- Locates the rotor of a small outrunner in its bearings and keeps it from lifting off.
- All heights are from the motor's mounting face, z up.
- Two bearings with 3.00 mm bores, at z = 0 to 3 and 6.5 to 9.5. The rotor must draw out of them for service.
- The rotor's bore is 2.97 mm and runs from z = 10 to a floor at 14.5; this joint has nothing but its fit.
- Between the upper bearing and the rotor's face at z = 10 lies a 0.5 mm shim. Below the lower bearing come a 0.5 mm shim and a standard E-clip for a 2.3 mm groove, 0.6 thick. End float should be 0.1 mm.
- An opening in the arm, 7.5 mm across and 3.5 deep, gives room under the face.
- Pull: 10 N of propeller lift. Drive torque does not pass through the shaft.
- Speed: 38,500 rpm unloaded at 14.8 V.
- 4,000 a year.

Both fits can come from one diameter. At 2.99 mm the shaft is 0.01 mm free in the bearings and nominally 0.02 mm tight in the rotor, so it is ground in one setting from end to end, without a step. The rotor's grip depends on that size, so it is held to h5.

The steel is 420 stainless. The blank is faced and grooved with grinding stock on, hardened to 50 HRC so that the bearings do not mark it, and then ground.

It is 16.7 mm long, from the floor of the rotor's bore to 2.2 mm below the mounting face, inside the arm's opening. The groove is 0.65 mm wide, and its lower flank lies 1.2 mm below the face: shim 0.5, float 0.1, clip 0.6. At the groove's 2.3 mm core, 10 N is only 2.4 MPa. The upper end has a 0.6 mm chamfer to lead it into the press fit, the lower end 0.3 mm.

The part in CadQuery (millimetres):

```python
"""Motor shaft."""

import cadquery as cq

SHAFT_D = 3
SHAFT_PLAY = 0.01
SHIM_T = 0.5
END_FLOAT = 0.1
SHAFT_END, SHAFT_TOP, SHAFT_LEAD = -2.2, 14.5, (0.3, 0.6)  # its ends and their chamfers, the lower first; the upper end stands on the floor of the rotor's bore
CLIP_GROOVE = 2.3
CLIP_SLOT = 0.65
CLIP_T = 0.6
CLIP_Z = -SHIM_T - END_FLOAT - CLIP_T  # the groove's lower flank

shaft = (
    cq.Workplane("XY")
    .workplane(offset=SHAFT_END)
    .circle((SHAFT_D - SHAFT_PLAY) / 2)
    .extrude(SHAFT_TOP - SHAFT_END)
    .faces("<Z")
    .edges()
    .chamfer(SHAFT_LEAD[0])
    .faces(">Z")
    .edges()
    .chamfer(SHAFT_LEAD[1])
)
groove = (
    cq.Workplane("XY")
    .workplane(offset=CLIP_Z)
    .circle(SHAFT_D)
    .circle(CLIP_GROOVE / 2)
    .extrude(CLIP_SLOT)
)

result = shaft.cut(groove)
```
